Each of a UAV's two tail legs ends in a fork with a small free-running wheel. Design the hub that carries its tyre.

- Tyre: bought foam rubber ring, 34 mm outside, bore 13.6 mm, made to be stretched onto a 14 mm hub. It is 12.4 mm wide, with a recess 17 mm across and 1.2 mm deep in each side for whatever keeps it in place.
- Axle: fixed steel pin, 3 mm.
- Fork: 13.6 mm between its cheeks.
- Load: up to 70 N in a landing. It rolls at up to 11 m/s, about 6,200 rpm, for a few seconds.
- Grass, dust and water; nobody will oil it.
- 40 a year, two for each aircraft.

Nobody oils it, so the hub itself should be the bearing. Acetal runs dry on steel and takes up hardly any water, so its bore keeps its size. Ball bearings would add parts and could rust, for a few seconds' rolling per flight.

The bore is 3.1 mm, a free fit on the pin. Over the full width of 13 mm, 70 N presses with 70 / (3 × 13) = 1.8 MPa, which acetal bears easily. The width leaves 0.6 mm in the fork, and the hub stands 0.3 mm proud of the tyre on each side, so that acetal and not foam touches the cheeks.

The rim is 14 mm, which stretches the tyre by 0.4 mm so that it grips. Flanges of 17 mm, 1.5 mm thick, sit in its recesses and stop it walking off sideways. Foam this soft can be pulled over them. The shape is all round, so I turn it from bar.

The part in CadQuery (millimetres):

```python
"""Tail wheel."""

import cadquery as cq

TAIL_WHEEL_W = 13
RIM_D, RIM_FLANGE_D, RIM_FLANGE_T, WHEEL_BORE = 14, 17, 1.5, 3.1  # an acetal hub runs on the steel axle

width = TAIL_WHEEL_W

hub = cq.Workplane("XY").circle(RIM_D / 2).extrude(width / 2, both=True)
for side in (-1, 1):
    flange = (
        cq.Workplane("XY", origin=(0, 0, side * width / 2))
        .circle(RIM_FLANGE_D / 2)
        .extrude(-side * RIM_FLANGE_T)
    )
    hub = hub.union(flange)
hub = hub.faces(">Z").workplane(origin=(0, 0, 0)).hole(WHEEL_BORE)

result = hub
```
